Inside the robot's head a processor board hangs under a level shelf, which also braces the head's two cheek plates. Please design the shelf. Coordinates in mm: x from the centre plane, d behind the face, h above the screen's middle.

- Cheeks: inner faces at x ±44.5, 3 thick, each with openings for d 46–60 and d 84–98, h 41 to 47.
- Board: 85 × 54, 40 g, with M2.5 screws at x ±38.5, d 49 and 80.5, put in from below. Its upper face is 4 below h 41. It gives off 3 W and needs moving air on both faces.
- One cross rib passes above at d 71, from h 47.5 up; another stands behind, from d 109.

A hand may press on the head's side with 50 N. The yearly need is 100.

Bracing and board ask for thickness, air asks for an opening. The shelf is 6 mm acrylic, which fills the cheeks' openings and stays about 0.5 mm under the rib above. It also gives enough depth to tap M2.5 straight into the sheet, so no nut has to be held inside the head.

It spans the 89 mm between the cheeks and runs from d 43 to 101, clear of the rib behind. Two tabs a side, 14 mm long with chamfered tips, go through the cheeks and are cemented there. A push of 50 N on one cheek then reaches the other as pressure along the sheet.

A window of 64 × 40 mm lies over the board's middle, so warm air rises through the shelf. The threads keep more than 5 mm to the window's sides. The laser cuts the outline and the holes, which are then tapped; the shelf is annealed before it meets the cement.

CAD program (FreeCAD, mm):

```python
"""Head shelf: x as in the brief, y is d, and z = 0 is the underside, at h 41."""

import math
import FreeCAD as App
import Part
from FreeCAD import Vector

THIN = 3
THICK = 6
LEAD_IN = 0.6  # on the tips of tabs
SIDES = (1, -1)  # the robot's left, then its right
PROCESSOR_HOLES = (77, (23, -8.5))
CHEEK_X = 44.5
HEAD_SHELF_D = (43, 101)
HEAD_SHELF_TABS = ((46, 60), (84, 98))
MAIN_D = 72
PROCESSOR_SCREWS = [(i * PROCESSOR_HOLES[0] / 2, row) for i in SIDES for row in PROCESSOR_HOLES[1]]


def panel(u0, u1, v0, v1, radius=0):
    box = Part.makeBox(u1 - u0, v1 - v0, THICK, Vector(u0, v0, 0))
    if radius:
        upright = [e for e in box.Edges if e.BoundBox.ZLength > THICK / 2]
        box = box.makeFillet(radius, upright)
    return box


def holes(points, d):
    return [Part.makeCylinder(d / 2, THICK, Vector(x, y, 0)) for x, y in points]


def tenon(root, tip, low, high):
    """A tab from root to tip, between low and high, with its tip chamfered."""
    heel = tip - math.copysign(LEAD_IN, tip - root)
    points = [(root, low), (heel, low), (tip, low + LEAD_IN), (tip, high - LEAD_IN), (heel, high), (root, high)]
    wire = Part.makePolygon([Vector(x, y, 0) for x, y in points + points[:1]])
    return Part.Face(wire).extrude(Vector(0, 0, THICK))


MAIN_SCREWS = [(x, MAIN_D - d) for x, d in PROCESSOR_SCREWS]

shelf = panel(-CHEEK_X, CHEEK_X, *HEAD_SHELF_D)
tabs = [tenon(side * CHEEK_X, side * (CHEEK_X + THIN), *tab) for side in SIDES for tab in HEAD_SHELF_TABS]
shelf = shelf.multiFuse(tabs).removeSplitter()
shelf = shelf.cut(panel(-32, 32, MAIN_D - 20, MAIN_D + 20, 5))  # vent
shelf = shelf.cut(holes(MAIN_SCREWS, 2.5))  # tapped M2.5

result = shelf
Part.show(result)
```
